- One of two levers that join the chassis of a 2,000 kg pallet AGV to its rising load frame, and pull the fork's wheels down as it rises.
- Datum: the chassis pin; the line to the heel pin is 0°.
- Chassis pin: 25 mm, 11 kN. Heel pin: 25 mm, at 117.3 mm, 32 kN.
- Rod pin: 22 mm, 36 mm from the heel pin at 55°, 35 kN pull.
- The lever swings from 24° below level to 35° above it.
- The rod's fork straddles the lever, 30 mm wide inside.
- A cross shaft with 30 mm spigots, 62 mm along the line, ties both levers, so that the forks rise together.
- Lowered, the heel pin is 52 mm above the floor.
- Dusty floors; regreased without dismantling.
- 400 a year.

The rod's fork limits the thickness. 25 mm of S355 leaves 2.5 mm on each side, and gives the rod pin's bush 35 kN / (22 × 25) = 64 MPa, which a greased POM-lined bush can take.

Bushes with 1.5 mm walls make the bores 28, 28 and 25 mm. Bosses of 24, 25 and 23 mm radius leave at least 10 mm of metal round them. Between the heel and rod bores 9.5 mm remains. The heel boss clears the floor by 27 mm.

The outline is plasma cut from plate. The shaft's seat is bored first. Both levers are then welded to the shaft, and the pivots, until then only roughed, are finished afterwards, so that the two sides line up.

A 6 mm hole from the edge to each bore takes a flush nipple, so grease goes in with all pins in place.

The model, in CadQuery:

```python
"""Lever."""

from math import asin, atan2, cos, degrees, hypot, radians, sin
import cadquery as cq

LEAD = 0.5  # lead-in of bores
LEVER_PIVOT = (-195, 100)
HEEL_PIVOT = (-88, 52)
LEVER_T = 25
LEVER_PIN = 25
CRANK = 36
CRANK_ANGLE = 55
SHAFT_AT = 62
SHAFT_SEAT = 30
NIPPLE_D = 6
ROD_PIN = 22
LEVER = hypot(HEEL_PIVOT[0] - LEVER_PIVOT[0], HEEL_PIVOT[1] - LEVER_PIVOT[1])


def polar(radius, angle, about=(0, 0)):
    return about[0] + radius * cos(radians(angle)), about[1] + radius * sin(radians(angle))


def lobes(plane, *circles):
    """A closed outline that runs like a belt, anticlockwise, round circles (x, y, radius); a negative radius is a hollow."""
    headings = []
    for (x0, y0, r0), (x1, y1, r1) in zip(circles, circles[1:] + circles[:1]):
        headings.append(degrees(atan2(y1 - y0, x1 - x0) - asin((r1 - r0) / hypot(x1 - x0, y1 - y0))))
    outline = cq.Workplane(plane)
    for k, (x, y, r) in enumerate(circles):
        sweep = (headings[k] - headings[k - 1]) % 360 - (360 if r < 0 else 0)
        start, middle, end = [polar(r, headings[k - 1] - 90 + sweep * part, (x, y)) for part in (0, 0.5, 1)]
        outline = outline.lineTo(*start) if k else outline.moveTo(*start)
        outline = outline.threePointArc(middle, end)
    return outline.close()


LEVER_EYES = [
    ((0, 0), LEVER_PIN + 3, 24, 265),
    ((LEVER, 0), LEVER_PIN + 3, 25, 315),
    (polar(CRANK, CRANK_ANGLE, (LEVER, 0)), ROD_PIN + 3, 23, 345),
]

lever = lobes("XZ", *[(*at, boss) for at, _, boss, _ in LEVER_EYES], (70, 86, -60)).extrude(LEVER_T / 2, both=True)
for at, bore, *_ in [*LEVER_EYES, ((SHAFT_AT, 0), SHAFT_SEAT)]:
    lever = lever.cut(cq.Workplane("XZ").moveTo(*at).circle(bore / 2).extrude(LEVER_T, both=True))
lever = lever.edges("%CIRCLE").filter(lambda e: e.radius() < SHAFT_SEAT / 2 + 0.1).chamfer(LEAD)

for (x, z), _, boss, way in LEVER_EYES:
    dx, dz = polar(1, way)
    nipple = cq.Plane(origin=(x, 0, z), xDir=(0, 1, 0), normal=(dx, 0, dz))
    lever = lever.cut(cq.Workplane(nipple).workplane(offset=boss - 15).circle(NIPPLE_D / 2).extrude(30))

result = lever
```
